- Lower end of a 20 µL air-displacement pipette: joins piston to tip. Datum: its face against the handle's neck; depths are downward.
- Neck bore above the datum: 14.2 mm. A nut's ledge, 2 mm down, clamps it; the nut is 17.9 mm inside, with a 16.24 mm hole.
- Inside: a 10.8 mm spring and an 11.3 mm disc press a seal, 8 mm across, to 22.2 mm depth. Its O-ring, 1.5 mm thick on a 2.2 mm sleeve, must seal here yet let go when the shaft is pulled off.
- A 1.28 mm piston reaches 63 mm depth.
- Tip seat: 5.85 to 5.5 mm across, 94.5 to 102.3 mm down; then a nose, 3.8 to 3.2 mm, to 112 mm.
- A 6.3 mm ejector collar slides over the seat.
- Bore volume under 500 µL; mass under 15 g.
- 50 N push; steam at 121 °C. Yearly need: 30,000.

Steam and the mass limit settle the material. The part is about 5.7 cm³: 10 g in PVDF, but 45 g in stainless steel. PVDF stays solid well above 121 °C and moulds.

- One tapered pin forms the bore, 3.7 mm narrowing to 1.1 mm over 88 mm. That holds about 440 µL, and the pin can't sensibly be thinner.
- The spring's chamber is 12 mm across with 2 mm walls.
- At its foot a cone, 30° to the axis, squeezes the O-ring about 16%. It is too steep to hold the ring, so the seal stays behind on the piston.
- A 17.6 × 2 mm flange takes the nut, and a short spigot centres the shaft in the neck.
- The outside steps from 16 to 9.6 to 6.5 mm, to be slim near the tip.
- The mould parts at the flange, so no line crosses the tip seat and leaks.

A 50 N push on the tip's shoulder gives 50 / 22 mm² = 2.3 MPa in the section above it.

The model, in FreeCAD:

```python
"""Shaft. The O-ring's seat is a cone too steep to hold it: seal and ring come out on the piston, and the shaft is autoclaved bare.

z points up, away from the tip; the face against the neck, from which depths are measured, is at z = -8."""

import math
import FreeCAD as App
import Part
from FreeCAD import Vector

GATE_FLAT = 0.4  # keeps a gate's stub inside a flange's circle
NECK_L = 8
NECK_BORE = 14.2
FLANGE_D, FLANGE_T, CHAMBER_D, RETAINER_Z = 17.6, 2, 12, -29
BARREL_D, BARREL_END, MID_D, MID_END, STEM_D = 16, -31.7, 9.6, -65, 6.5
SEAT_D, SEAT_END_D, SEAT_END, TIP_D, TIP_END_D, TIP_END = 5.85, 5.5, -110.3, 3.8, 3.2, -120
BORE_TOP, BORE_END = 3.7, 1.1  # as narrow as the core pin allows
COLLAR_Z = -102.5
SEAL_FLANGE = 1.2
SLEEVE_D = 2.2
CORD = 1.5
SQUEEZE = 0.16
SEAT_SLOPE = math.tan(math.radians(30))
SEAL_Z = RETAINER_Z - SEAL_FLANGE
RING_DROP = CORD * (1 - SQUEEZE) / 2


def half_section(*points):
    """The face through (radius, z) points, to be revolved."""
    return Part.Face(Part.makePolygon([Vector(r, 0, z) for r, z in points + points[:1]]))


top, flange, barrel = -NECK_L, -NECK_L - FLANGE_T, BARREL_D / 2
mouth = SLEEVE_D / 2 + RING_DROP * (1 + 1 / SEAT_SLOPE)
shaft = half_section(
    (CHAMBER_D / 2, top + 1.5), (NECK_BORE / 2 - 0.3, top + 1.5), (NECK_BORE / 2 - 0.12, top + 1), (NECK_BORE / 2 - 0.1, top), (FLANGE_D / 2, top), (FLANGE_D / 2 - 0.03, flange),
    (barrel, flange), (barrel - 0.25, BARREL_END), (MID_D / 2, BARREL_END - 2), (MID_D / 2 - 0.3, MID_END), (STEM_D / 2, MID_END - 1),
    (SEAT_D / 2, COLLAR_Z), (SEAT_END_D / 2, SEAT_END + 0.3), (SEAT_END_D / 2 - 0.3, SEAT_END), (TIP_D / 2, SEAT_END), (TIP_END_D / 2, TIP_END + 0.3), (TIP_END_D / 2 - 0.3, TIP_END),
    (BORE_END / 2, TIP_END), (BORE_TOP / 2, SEAL_Z - (mouth - BORE_TOP / 2) / SEAT_SLOPE), (mouth, SEAL_Z), (CHAMBER_D / 2 - 0.26, SEAL_Z),
).revolve(Vector(0, 0, 0), Vector(0, 0, 1), 360)
shaft = shaft.cut(Part.makeBox(GATE_FLAT + 1, FLANGE_D, FLANGE_T + 2, Vector(FLANGE_D / 2 - GATE_FLAT, -FLANGE_D / 2, flange - 1)))
shaft = shaft.makeFillet(1.5, [e for e in shaft.Edges if isinstance(e.Curve, Part.Circle) and abs(e.Curve.Center.z - BARREL_END + 2) < 0.01])

result = shaft
Part.show(result)
```
